The blade lock of a pipe shear is a plastic slide on the outside of the body. I need the stud that carries it and keeps it from lifting off.

Heights are from the body's outer face, positive outward. The wall is 3.5 mm thick. Its slot is 4.5 mm wide outside and 4.7 mm inside, with end centres 1.55 mm apart; the stud must run 1.8 mm and stop against the end. Inside the wall there is a free room 7.9 mm wide and at least 6 mm deep.

The slide's sole lies at 0.2 mm. Its hub has a 3.92 mm bore up to 7.0 mm, and a recess 6.8 mm across and 0.9 mm deep in the sole. The slide must not turn or work loose on the stud. The thumb wants at least 5 mm to push against above the hub, with up to 30 N sideways. Rain and grit; 60,000 a year.

The stud must be trapped in the slot yet slide freely, so it gets a shoulder on each side of the wall. Outside that is a 6.5 mm collar, 1 mm thick. Inside it is a standard M3 washer on a 3.1 mm tail, riveted over. Between them lie 3.8 mm of shank for a 3.5 mm wall, so riveting cannot clamp it.

That tail needs a soft steel. I choose C10C, cold headed and nickel plated.

The shank is 4 mm thick, with 0.5 mm of play at the narrow side of the slot. Above the collar it is knurled where the slide's hub is pressed on, which stops the slide from turning or creeping up.

The end stands 14 mm above the wall, 7 mm clear of the hub, and is chamfered for the thumb. With 30 N at the tip, bending is 30 x 14 / 6.3 = 67 MPa, which soft steel carries easily.

CAD program (CadQuery, mm):

```python
"""Catch stud, drawn without its knurl. Z points outward from the body's middle plane; the wall's outer face, the brief's zero, is at CHEEK_Z."""

import cadquery as cq

CHEEK_Z = 12.5
FLOOR_Z = 9
STUD_D = 4
STUD_TOP = 26.5
COLLAR_D, COLLAR_H, TAIL_D, STUD_WASHER = 6.5, 1, 3.1, (7, 3.2, 0.5)  # the stud is riveted into its slot between collar and washer
NECK_Z, COLLAR_Z = FLOOR_Z - 0.2, CHEEK_Z + 0.1
WASHER_Z = NECK_Z - STUD_WASHER[2]
RIVET_HEAD = [(1.8, WASHER_Z - 0.7), (2.1, WASHER_Z - 0.4), (2.1, WASHER_Z)]
STUD = [(TAIL_D / 2, WASHER_Z), (TAIL_D / 2, NECK_Z), (STUD_D / 2, NECK_Z), (STUD_D / 2, COLLAR_Z), (COLLAR_D / 2, COLLAR_Z), (COLLAR_D / 2, COLLAR_Z + COLLAR_H),
        (STUD_D / 2, COLLAR_Z + COLLAR_H), (STUD_D / 2, STUD_TOP - 0.3), (1.7, STUD_TOP)]
profile = RIVET_HEAD + STUD

result = (
    cq.Workplane("XZ")
    .polyline([(0, profile[0][1]), *profile, (0, profile[-1][1])])
    .close()
    .revolve(360, (0, 0, 0), (0, 1, 0))
)
```
